Cylinder eyes, rope sheaves and a hose drum on a drilling rig all turn on steel pins of 39.95 mm, most of them hardened and ground. Each needs a bearing in a steel bore of 50 mm H7 whose seat is 40 mm long; nothing may stand out beyond the seat. The motion is slow, and grease comes through the pin. The hardest place is a wrist cylinder's eye: about 85 kN while moving, and 181 kN when the cylinder stalls at its relief pressure. Grit and water are everywhere, and worn bearings are changed underground. One rig takes 14, so 840 are made a year.

The pin is expensive and the bearing should wear first, so I turn a plain bush from phosphor bronze. It uses the full 40 mm of the seat. Moving, the worst place sees 85,000/(40 × 40) = 53 MPa; stalled, it sees 113 MPa, which I accept only at a standstill.

The outside is 50.09 mm, for a firm press fit. Pressing closes the bore by about 0.08 mm, so I turn it to 40.08. It ends near 40.00 and leaves 0.05 mm for grease, with no reaming after assembly.

One end tapers over 2 mm down to 49 mm, to start the bush straight in its bore. The other has only a short chamfer, which keeps the seat long. Both ends of the bore are chamfered 1 mm, so the pin doesn't shave bronze as it enters.

The part in FreeCAD (millimetres):

```python
"""Eye bush."""

import FreeCAD as App
import Part
from FreeCAD import Vector

PIN = 40
PRESS = 0.09
BUSH_CLOSES = 0.08
BUSH = 50
BUSH_LENGTH = 40


def turned(profile):
    """Revolves a profile of (diameter, z) about z."""
    points = [Vector(d / 2, 0, z) for d, z in profile]
    face = Part.Face(Part.makePolygon(points + points[:1]))
    return face.revolve(Vector(0, 0, 0), Vector(0, 0, 1), 360)


def bush(shaft, seat, length=BUSH_LENGTH):
    bore, end = shaft + BUSH_CLOSES, length / 2
    return turned([
        (bore + 2, -end),
        (seat - 1, -end),
        (seat + PRESS, 2 - end),
        (seat + PRESS, end - 0.5),
        (seat - 1, end),
        (bore + 2, end),
        (bore, end - 1),
        (bore, 1 - end),
    ])


result = bush(PIN, BUSH)
Part.show(result)
```
